- Cylinder body of a small air gripper; 3,000 a year. Positions count from its front face.
- Front: a 32 × 16 mm block, held by two M4 screws 21 mm apart that enter 9 mm. A pressed 8 mm bush stands 3 mm out; its 12 mm flange lies inside, from 4 to 5 mm.
- Inside: a 12 mm spring on the flange, and a piston with a 16 mm cup seal. The piston's front face travels from 28 to 18.6 mm; at rest the seal's lips end at 38 mm.
- Rear: a 16.92 mm cap, outer face at 51.2 mm, O-ring centred at 48.6 mm, behind a DIN 472 17 × 1 circlip.
- Users add an M5 air fitting on a narrow side, two M4 screws 24 mm apart in the rear face, and 4 mm round switches along the piston's travel. The spring side needs an M5 breather.
- 0.7 MPa inside; 100 N knocks on the rear end.
- At most 50 mm wide and 30 mm thick.

The switches need slots along the whole travel, so I extrude a 32 × 20 mm section in 6061-T6 with four C-slots, and saw it to 54 mm. The slots then cost nothing per piece. They leave 1.8 mm of wall to the bore and 1.3 mm to the 17 mm cap seat, where 0.7 MPa makes under 5 MPa.

All inner steps are bored from the rear, and the bore is honed and hard anodised. A 13 mm pocket holds the spring's front end. If the 16 mm bore ran on to the front wall, only 0.5 mm would remain beside the M4 threads.

The air port opens into a 16.6 mm chamber behind the bore, so the seal's lips don't scrape over its edge. A 30 degree ramp leads them into the bore. The circlip groove has a square outer flank for the load and a 20 degree inner ramp, because the cap's O-ring must cross it. The air throat is 0.8 mm, to throttle the piston.

The model, in build123d:

```python
"""Barrel. Axis along z, front face at z = 0, ports toward +x."""

import math
from build123d import *

M3, M4, M5 = 3, 4, 5
PITCH = {M3: 0.5, M4: 0.7, M5: 0.8}
DRILL_POINT = 140
LEAD_IN = 0.3
SEAL_RAMP = 30  # degrees from the axis, where a seal passes
WIDTH, BARREL_HEIGHT, BARREL_LENGTH, BARREL_CORNER = 32, 20, 54, 0.6
BARREL_EDGE = 0.2  # the edges of both ends are broken in the tumbler
SLOT_PITCH, SLOT_D, SLOT_SUNK, SLOT_MOUTH, SLOT_LIP = 18, 4.2, 2.2, 3.2, 0.4  # C-slots for 4 mm round switches
BORE = 16
BORE_FLOOR, FRONT_WALL, POCKET_D = 12.5, 4, 13
SEAT_D, SEAT_FLOOR = 17, 46.2
CHAMBER_D, CHAMBER_FLOOR = 16.6, 40.5  # the air port opens here, where the seal's lip passes clear of it
CLIP_GROOVE_D, CLIP_GROOVE_WIDTH, CLIP_MARGIN = 17.8, 1.1, 1.8  # groove to DIN 472, 17 x 1
CLIP_RAMP = 20  # degrees from the axis: the groove's unloaded flank leads the cap's O-ring into its seat (ISO 3601-2)
REAR_HOLE_PITCH, REAR_THREAD, REAR_DRILLED = 24, 6, 7.5
AIR_PORT_AT, VENT_PORT_AT = 42, 18  # M5 x 0.8 ports in the narrow side toward +x
PORT_THREAD, PORT_DRILLED, VENT_THROAT = 5, 6.2, 2
AIR_THROAT = 0.8  # throttles the piston both ways
TIE_PITCH, TIE_THREAD, TIE_DRILLED = 21, 10.5, 12  # screws from block to barrel
BUSH_D = 8
RAMP_RUN = 1 / math.tan(math.radians(SEAL_RAMP))
CLIP_RAMP_LENGTH = (CLIP_GROOVE_D - SEAT_D) / 2 / math.tan(math.radians(CLIP_RAMP))


def tapped_hole(size, thread, drilled):
    """A blind tapped hole from z = 0 downward: lead-in, thread, tap drill and its point."""
    major, core = size / 2, (size - PITCH[size]) / 2
    point = core / math.tan(math.radians(DRILL_POINT / 2))
    with BuildPart() as hole:
        with BuildSketch(Plane.XZ):
            Polygon((0, 0), (0, -drilled - point), (core, -drilled), (core, -thread), (major, -thread),
                    (major, -LEAD_IN / 2), (major + LEAD_IN / 2, 0), align=None)
        revolve(axis=Axis.Z)
    return hole.part


def barrel_section():
    """The extrusion: a flat bar with two switch slots in each broad face."""
    with BuildSketch() as section:
        RectangleRounded(WIDTH, BARREL_HEIGHT, BARREL_CORNER)
        with GridLocations(SLOT_PITCH, BARREL_HEIGHT - 2 * SLOT_SUNK, 2, 2):
            Circle(SLOT_D / 2, mode=Mode.SUBTRACT)
        with GridLocations(SLOT_PITCH, BARREL_HEIGHT, 2, 2):
            Rectangle(SLOT_MOUTH, 2 * SLOT_SUNK, mode=Mode.SUBTRACT)
        lips = [v for v in section.vertices() if math.isclose(abs(abs(v.X) - SLOT_PITCH / 2), SLOT_MOUTH / 2, abs_tol=1e-4)]
        fillet(lips, SLOT_LIP)
    return section.sketch


groove_top = BARREL_LENGTH - CLIP_MARGIN
groove_floor = groove_top - CLIP_GROOVE_WIDTH
with BuildPart() as barrel:
    extrude(barrel_section(), BARREL_LENGTH)
    chamfer(barrel.edges().filter_by(Plane.XY), BARREL_EDGE)
    # Bush seat, spring pocket, bore, port chamber, cap seat and circlip groove, with a ramp at each step that a seal passes
    with BuildSketch(Plane.XZ):
        Polygon((0, 0), (BUSH_D / 2, 0), (BUSH_D / 2, FRONT_WALL - LEAD_IN), (BUSH_D / 2 + LEAD_IN, FRONT_WALL),
                (POCKET_D / 2, FRONT_WALL), (POCKET_D / 2, BORE_FLOOR), (BORE / 2, BORE_FLOOR),
                (BORE / 2, CHAMBER_FLOOR - RAMP_RUN * (CHAMBER_D - BORE) / 2), (CHAMBER_D / 2, CHAMBER_FLOOR),
                (CHAMBER_D / 2, SEAT_FLOOR - RAMP_RUN * (SEAT_D - CHAMBER_D) / 2), (SEAT_D / 2, SEAT_FLOOR),
                (SEAT_D / 2, groove_floor - CLIP_RAMP_LENGTH), (CLIP_GROOVE_D / 2, groove_floor),
                (CLIP_GROOVE_D / 2, groove_top), (SEAT_D / 2, groove_top),
                (SEAT_D / 2, BARREL_LENGTH - RAMP_RUN * LEAD_IN), (SEAT_D / 2 + LEAD_IN, BARREL_LENGTH),
                (0, BARREL_LENGTH), align=None)
    revolve(axis=Axis.Z, mode=Mode.SUBTRACT)
    rear_hole, tie_hole = tapped_hole(M4, REAR_THREAD, REAR_DRILLED), tapped_hole(M4, TIE_THREAD, TIE_DRILLED)
    port = tapped_hole(M5, PORT_THREAD, PORT_DRILLED)
    with Locations((0, 0, BARREL_LENGTH)), GridLocations(REAR_HOLE_PITCH, 0, 2, 1):
        add(rear_hole, mode=Mode.SUBTRACT)
    with GridLocations(TIE_PITCH, 0, 2, 1):
        add(tie_hole, rotation=(180, 0, 0), mode=Mode.SUBTRACT)
    for at, throat in ((AIR_PORT_AT, AIR_THROAT), (VENT_PORT_AT, VENT_THROAT)):
        with Locations(Plane.YZ.offset(WIDTH / 2)), Locations((0, at)):
            add(port, mode=Mode.SUBTRACT)
            Hole(throat / 2, WIDTH / 2)

result = barrel.part
```
